Houses the spring that straightens a prosthetic knee. Datum: its upper end; z up along its axis, mm.

- It hangs from the knee's body, which offers a 21 mm bore that ends at z = 0, and an M22 × 1 thread from z = −5 to −11.5. An M4 screw presses on it from the side at z = −2.8.
- Below z = −11.5 it stands in a shin tube with a 26 mm bore, whose axis lies 1 mm off.
- Inside, an acetal cup of 16.3 mm slides on it between z = −2 and −30. Under the cup is a coil spring, 13 mm outside, 71 long when free and 47.5 when solid.
- A plug, M18 × 1.5 and 8 long, carries the spring and sets its preload from below. Its top is normally at z = −72.5.
- The cup's spring seat is at z = −10.5 and moves down by 7.6. The spring must never go solid.
- Up to 400 N along the axis, at every step.
- 300 a year.

With 400 N on two fine threads, strength isn't the issue; weight and a smooth bore are. 6061 aluminium, turned, gives both.

The bore is reamed to 16.5 mm, 0.2 mm over the cup. Below its upper thread the outside is 21.8 mm, which leaves 13 − 10.9 − 1 = 1.1 mm to the shin tube at the tightest side. The thinnest wall is 1.9 mm, at the lower thread.

The upper end has a plain pilot, 6.5 mm long, that centres the tube above the M22 × 1 thread and gives the side screw a smooth place to press. The top face seats on the end of the bore. A groove below the thread lets the threading tool run out.

The tube is 85 mm long, and its M18 thread stops 15.5 mm from the lower end. The plug can then rise to z = −69.5 at most: the spring is 59 mm long there and 51.4 mm at full stroke, still clear of its solid 47.5 mm.

The part in CadQuery (millimetres):

```python
"""Guide tube. It is screwed up against its shoulder in the lower body, and the guide screw locks it. The M18 x 1.5 thread ends before the plug can press the spring solid."""

import cadquery as cq

lead_in = 0.5
guide_d = 22
guide_bore = 16.5
guide_l = 85
guide_thread = 15.5
guide_pilot_d = 21
guide_pilot_l = 6.5
guide_seat_l = 12
guide_relief = 2


def lathe(points):
    """A round body from its half section (radius, length)."""
    return cq.Workplane("XZ").polyline(points).close().revolve(360, (0, 0), (0, 1))


def guide_section():
    pilot, r, groove, relief = guide_pilot_d / 2 - 0.02, guide_d / 2, guide_d / 2 - 0.75, -guide_seat_l - guide_relief
    return [(pilot - lead_in, 0), (pilot, -lead_in), (pilot, -guide_pilot_l), (r, pilot - r - guide_pilot_l), (r, -guide_seat_l),
            (groove, -guide_seat_l), (groove, relief), (r - 0.1, relief), (r - 0.1, -guide_l)]


result = lathe([*guide_section(), (9, -guide_l), (9, guide_thread - guide_l), (guide_bore / 2, guide_thread - guide_l), (guide_bore / 2, 0)])
```
